Holds the supply cable of a robot gripper, so that tugs do not reach the plug inside. Origin: midway between the clamp's two screws, on its seat; x points into the housing; mm.

- Two M2.5 threads at y ±5.7.
- Cable: 5 mm, soft jacket, in an open-topped channel 5 wide. Its axis is 3.74 below the seat at x = 0 and falls towards +x at 15°.
- A lid gasket runs 1 below the seat. Where it crosses the channel, from x 4.2 to 6.2, it has nothing under it and needs support.
- Pocket round the clamp: 18.6 long in y; x from −4.3 to 4.2 above the seat.
- Space above the seat: 3.3, with more over the screw heads.
- The cable is laid in first, and the clamp closes over it. 200 a year.

Here one small part does two jobs: it grips the jacket and bridges the channel for the gasket.

A flat bridge, 8 × 18 × 3 mm, takes the two screws. From it a tongue 4.8 mm wide goes down into the 5 mm channel. Its sole slopes at 15° with the cable and stands 1.7 mm from the cable's axis, where the free jacket has 2.5 mm. Screwed home, the clamp therefore squeezes the jacket by 0.8 mm, a sixth of its diameter, and the fitter has nothing to judge. The sole's two ends are rounded by 0.8 mm so that they do not cut in.

The tongue runs on to x = 6.2 with its top 1 mm below the seat, level with the gasket's ledge, and so fills the gap there.

It is milled from 6061: bridge and holes from the top, then the tongue, with the sloping sole ball-milled along its length.

The part in OpenSCAD (millimetres):

```openscad
// Cable clamp. A bridge over the cable's channel, with a tongue that goes down into it.

$fn = 96;

CLEAR = 2.7;  // for an M2.5 screw
HEAD_D = 80;
COVER_Z = 156.8;
LEDGE_W = 2;
PAD_X = 22.6;
CABLE_D = 5;
CABLE_Z = 157.6;
CABLE_SLOPE = 15;
KEEPER_R = 2.2;
CLAMP_X = -26.8;
CLAMP_Z = 157.8;
CLAMP_W = 8;
CLAMP_L = 18;
CLAMP_T = 3;
CLAMP_SCREW_Y = 5.7;
TONGUE_W = 4.8;
TONGUE_R = 0.8;
SQUEEZE = 0.8;  // screwed home, the clamp's tongue squeezes the jacket by a sixth
HEAD_R = HEAD_D / 2;
eps = 0.01;

// The cable's axis dips from the grommet until it is under the cover.
function cable_height(x) = CABLE_Z - (x + HEAD_R) * tan(CABLE_SLOPE);

// Seen along y: the sole slopes with the cable, and the tail carries the gasket across the channel.
module tongue_outline() {
    front = -CLAMP_W / 2;
    back = CLAMP_W / 2;
    tail = LEDGE_W - PAD_X - CLAMP_X;
    ledge = COVER_Z - CLAMP_Z;
    top = CLAMP_T / 2;  // the tongue is rooted in the middle of the bridge
    over_axis = (CABLE_D / 2 - SQUEEZE + TONGUE_R) / cos(CABLE_SLOPE);

    difference() {
        hull() {
            for (x = [front + TONGUE_R, tail - TONGUE_R])
                translate([x, cable_height(CLAMP_X + x) + over_axis - CLAMP_Z])
                    circle(TONGUE_R);
            translate([front, 0])
                square([tail - front, top]);
        }
        translate([back, ledge])
            square([tail - back + eps, top - ledge + eps]);
    }
}

module bridge_outline() {
    difference() {
        offset(r = KEEPER_R)
            square([CLAMP_W - 2 * KEEPER_R, CLAMP_L - 2 * KEEPER_R], center = true);
        for (y = [-CLAMP_SCREW_Y, CLAMP_SCREW_Y])
            translate([0, y])
                circle(d = CLEAR);
    }
}

union() {
    linear_extrude(CLAMP_T)
        bridge_outline();
    rotate([90, 0, 0])
        linear_extrude(TONGUE_W, center = true)
            tongue_outline();
}
```
